- In a robot's shoulder drive, clamps the inner ring of the main bearing against a steel torque sensor.
- Datum: the ring's rear face; forward is positive. Ring: bore 100 mm, 13 mm wide, rear face free to 106 mm across.
- The sensor's flat rear face lies at 17.2 mm. Its skirt, bore 100.05 mm, reaches back to the ring's front face.
- From the front come sixteen M4 screws on a 92 mm circle, every 22.5 degrees from 0, tips at 7.5 mm; and two M3 at 11.25 and 191.25 degrees, tips at 10.3 mm.
- A gear cup, 81 mm across, passes through the middle and turns with this part.
- Fixed screw heads on a 100 mm circle reach to -3 mm.
- A rubber disc, 85.8 mm across and 0.8 mm thick, lies on the sensor's rear face and must be pinched at its rim to 0.65 mm.
- 230 N m of tilt; grease; 600 a year.

Ring, skirt and cup leave room for a sleeve between 81 and 100 mm, with a lip behind the ring. It is turned from 7075-T6, since threads and lip carry the clamp force.

The 100 mm seat runs through the ring and on into the sensor's skirt, so one diameter centres both. It ends at 17.1 mm, 0.1 mm short of the sensor, so the screws squeeze the ring and not the flange.

The lip is 106 mm across and 2.5 mm thick. Its back stands 0.5 mm off the fixed screw heads, so it can't grow. The 83 mm bore clears the cup by 1 mm.

A rebate 86 mm across and 0.55 mm deep, with the 0.1 mm gap, gives the rubber its 0.65 mm.

Tilt adds 4 × 230 / (16 × 0.092) = 625 N to the worst M4. Threads 11 mm deep take the screws' 9.6 mm. The two M3 threads hold the unit together until the link is fitted.

CAD program (CadQuery, mm):

```python
"""Output flange 32. Lies in the bearing's inner ring, and clamps it against the torque sensor's rim.

z runs forward, from 11 mm behind the ring's rear face: the brief's 0 is z = 11 here.
"""

import math
import cadquery as cq

LEAD_IN, EDGE = 0.5, 0.3
PITCH = {3: 0.5, 4: 0.7}
SHIM = 0.2
ROLLER_SHOULDER, CLAMP_GAP = 3, 0.1
MEMBRANE_FITTED = 0.65
MEMBRANE_RIM = 1.5

cup_l = 28
roller_bore, roller_w, roller_z = 100, 13, 11
flange_bore, flange_lip, output_z = 83, 2.5, 38.5
out_pcd, out_m, out_n, out_screw = 92, 4, 16, 25
web, hold_m, hold_screw = 5, 3, 14

roller_top = roller_z + roller_w
hub_z = cup_l + SHIM
spoke_z = max(hub_z, roller_top + 2)
flange_top = spoke_z - CLAMP_GAP
sensor_d = roller_bore + 2 * ROLLER_SHOULDER


def tapped(m, grip):
    """A blind thread for a screw that goes in by grip, with its mouth at the origin."""
    thread = math.ceil(2 * (grip + 1.5 * PITCH[m])) / 2
    d, depth = m - PITCH[m], thread + math.ceil(3.2 * PITCH[m]) / 2
    return (
        cq.Workplane("XZ")
        .polyline([(0, 0), (m / 2, 0), (m / 2, -thread), (d / 2, -thread), (d / 2, -depth), (0, -depth - 0.3 * d)])
        .close()
        .revolve(360, (0, 0), (0, 1))
        .val()
    )


def circle_of(hole, pcd, count, z, start=0):
    return (
        cq.Workplane("XY", origin=(0, 0, z))
        .polarArray(pcd / 2, start, 360, count)
        .eachpoint(lambda place: hole.moved(place), True)
    )


bore, back, rebate = flange_bore / 2, roller_z - flange_lip, spoke_z - MEMBRANE_FITTED
rim = output_z - flange_top

flange = (
    cq.Workplane("XZ")
    .polyline([
        (bore, back), (sensor_d / 2, back), (sensor_d / 2, roller_z), (roller_bore / 2, roller_z), (roller_bore / 2, flange_top),
        (bore + MEMBRANE_RIM, flange_top), (bore + MEMBRANE_RIM, rebate), (bore, rebate),
    ])
    .close()
    .revolve(360, (0, 0), (0, 1))
    .faces("<Z").edges().chamfer(EDGE)
    .faces(">Z").edges(cq.selectors.RadiusNthSelector(-1)).chamfer(LEAD_IN)
)

out_hole = tapped(out_m, out_screw - web - rim)
hold_hole = tapped(hold_m, hold_screw + hold_m + 0.2 - rim)

result = (
    flange
    .cut(circle_of(out_hole, out_pcd, out_n, flange_top))
    .cut(circle_of(hold_hole, out_pcd, 2, flange_top, 180 / out_n))
)
```
